Every finger joint of a wooden-looking display hand turns on one of these links, fixed in the segment behind and pinned in the 15 mm ball of the segment ahead, which will be slotted to suit. The pin is a 2 mm spring pin through the ball's centre, and the segment behind ends in a cup whose bottom lies 8 mm from that centre, with at least 7 mm of wood behind it for an anchorage. The joint swings from 42° back to 85° forward and must hold a finger of about 13 g by friction, some 6 mN m at the root; sixty are needed a year.

Half of this piece is a peg and half a flat eye, so it starts as turned beech rod with a ball end; the cheeks are then milled and the eye drilled in a jig.

The peg is 7.85 mm thick for an 8 mm hole, which leaves a film for the glue, and 7 mm long. That gives 170 mm² of glued surface.

From the cup's bottom forward the piece is 4 mm thick. The 15 mm ball then keeps more than 5 mm of wood on each side of its slot, and the flat cheeks guide the joint in that slot, which is 4.2 mm wide and leaves 0.1 mm of play on each side. They don't hold the finger: the spring pin does, as it sits fast in the ball and presses on the eye's 2 mm hole, where 6 mN m at a radius of 1 mm takes 6 N of friction. So the eye must not be drilled larger for an easy fit. The eye has a 5 mm radius about the pin, so about 4 mm of wood surrounds the 2 mm hole, and being round it keeps the same clearance in the slot through the whole swing.

The peg's end has a 0.5 mm chamfer to start it in its hole.

The part in CadQuery (millimetres):

```python
"""Finger tongue."""

import cadquery as cq

SIDES = (1, -1)
FINGER = dict(cup=8, eye=5, thick=4, dowel=8, grip=7, hole=2)
DOWEL_PLAY = 0.15


def tongue_blank(joint):
    dowel = (
        cq.Workplane("XY")
        .circle((joint["dowel"] - DOWEL_PLAY) / 2)
        .extrude(-(joint["cup"] + joint["grip"]))
        .faces("<Z")
        .chamfer(0.5)
    )
    return cq.Workplane("XY").sphere(joint["eye"]).union(dowel)


joint = FINGER

cheeks = (
    cq.Workplane("XY", origin=(0, 0, -joint["cup"]))
    .pushPoints([(side * (joint["thick"] / 2 + joint["eye"]), 0) for side in SIDES])
    .box(2 * joint["eye"], 3 * joint["eye"], 2 * joint["cup"], centered=(True, True, False))
)
pin_hole = cq.Workplane("YZ").circle(joint["hole"] / 2).extrude(joint["eye"], both=True)

result = tongue_blank(joint).cut(cheeks).cut(pin_hole)
```
